The frame of a washdown food conveyor is bolted together from sections. This part joins two sections end to end, on the outside of one frame side.

- The sides are 2.7 mm sheet and meet at an upright seam 1 mm wide.
- Measured from the seam and the sides' top edge, M8 holes lie 24 mm to either side, at 25 and 165 mm down.
- Spacers 16 mm across on those holes hold the part 13 mm off the sides.
- The weight of machine and goods puts up to 125 N m of bending, in the upright plane, on each joint.
- A hose must reach the seam and the sheet behind the part, and water must not stand on it.
- It is hosed every shift, runs at 5 °C and is washed at 60 °C.
- Yearly need: 240.

This is a flat joint with four bolts, so a laser-cut plate does it without bends or welds. Stainless 304 stands the daily wash, and tumbling takes the sharp edges off.

The bolt rows are 140 mm apart, so the bending becomes a push in one row and a pull in the other: 125,000 / 140 = 890 N. As a straight pull that is little for a 4 mm plate, and I can open its middle. A window of 35 x 100 mm lies over the seam, so the hose reaches the joint and the sheet behind it. Above and below the window at least 33 mm of plate remains, and the pull stresses it to 890 / (33 x 4) = 7 MPa.

The spacers add more than that. They set the middle of the plate 2 + 13 + 1.35 = 16.35 mm off the middle of the sheet, so the same force also bends the strips above and below the window. If the plate takes all of this bending, it is 890 x 16.35 = 14,600 N mm on a section of 33 x 4² / 6 = 88 mm³, or 165 MPa. With the pull that makes 172 MPa, and 304 yields at about 205 MPa. The plate holds, but with only a fifth to spare, so it must not be made thinner or the spacers longer.

The plate is 76 mm wide and about 186 mm high. Its top and bottom edges slope at 28° between the plate's sides and a rounded peak in the middle. Water runs off the upper peak, and the lower one gives it a point to drip from. A peak only half as wide would leave the top edge level for 13 mm on each side, and drops would stay on these 4 mm wide ledges. The slopes pass 10 mm from the middles of the bolt holes, so the spacers still bear on their whole face. The window's lower edge would be such a ledge too, level for 27 mm, if it stayed as the laser cuts it. So before tumbling, an 8 mm cutter bevels it across the whole thickness, with the plate tilted by 27°, and it falls 2 mm toward the outer face. The plate also fits upside down, and then the window's other edge is a level ledge, so it must go on with the bevel at the bottom and falling away from the frame. The four 9 mm holes give the M8 bolts some play for lining up the sections.

CAD program (OpenSCAD, mm):

```openscad
// Splice plate.

$fn = 96;

PLATE_T = 4;
SPLICE_W = 76;
SPLICE_H = 168;  // between the middles of the end slopes
SPLICE_PEAK = 10;
SPLICE_PITCH = 48;
SPLICE_ZS = [-25, -165];
SPLICE_Z = (SPLICE_ZS[0] + SPLICE_ZS[1]) / 2;
SPLICE_HOLES = [for (s = [-1, 1], z = SPLICE_ZS) [s * SPLICE_PITCH / 2, z]];
SPLICE_PEAK_R = 6;
WINDOW_W = 35;
WINDOW_H = 100;
WINDOW_R = 4;
SILL_CUT = [0.5, 2.5];  // depth of the bevel below the window, at the inner and the outer face
M8_HOLE = 9;

// The side view; it extrudes toward -y.
module elevation(t) {
    rotate([90, 0, 0])
        linear_extrude(height = t)
            children();
}

module rounded_rectangle(width, height, r) {
    offset(r = r)
        square([width - 2 * r, height - 2 * r], center = true);
}

// Both ends slope from a peak in the middle to the plate's sides, so that water runs off.
module outline() {
    w = SPLICE_W / 2;
    h = SPLICE_H / 2;
    offset(r = SPLICE_PEAK_R)
        offset(delta = -SPLICE_PEAK_R)
            polygon([
                [-w, -h + SPLICE_PEAK], [0, -h - SPLICE_PEAK], [w, -h + SPLICE_PEAK],
                [w, h - SPLICE_PEAK], [0, h + SPLICE_PEAK], [-w, h - SPLICE_PEAK]
            ]);
}

// The tilted cut that bevels the window's lower edge, so that it falls toward the outer face.
module sill() {
    translate([0, -PLATE_T, SPLICE_Z - WINDOW_H / 2 - SILL_CUT[1]])
        rotate([90 + atan((SILL_CUT[1] - SILL_CUT[0]) / PLATE_T), 0, 0])
            linear_extrude(height = 2 * WINDOW_W, center = true)
                translate([0, WINDOW_W / 2])
                    rounded_rectangle(WINDOW_W, WINDOW_W, WINDOW_R);
}

module plate() {
    difference() {
        elevation(PLATE_T)
            difference() {
                translate([0, SPLICE_Z])
                    difference() {
                        outline();
                        rounded_rectangle(WINDOW_W, WINDOW_H, WINDOW_R);
                    }
                for (p = SPLICE_HOLES)
                    translate(p)
                        circle(d = M8_HOLE);
            }
        sill();
    }
}

plate();
```
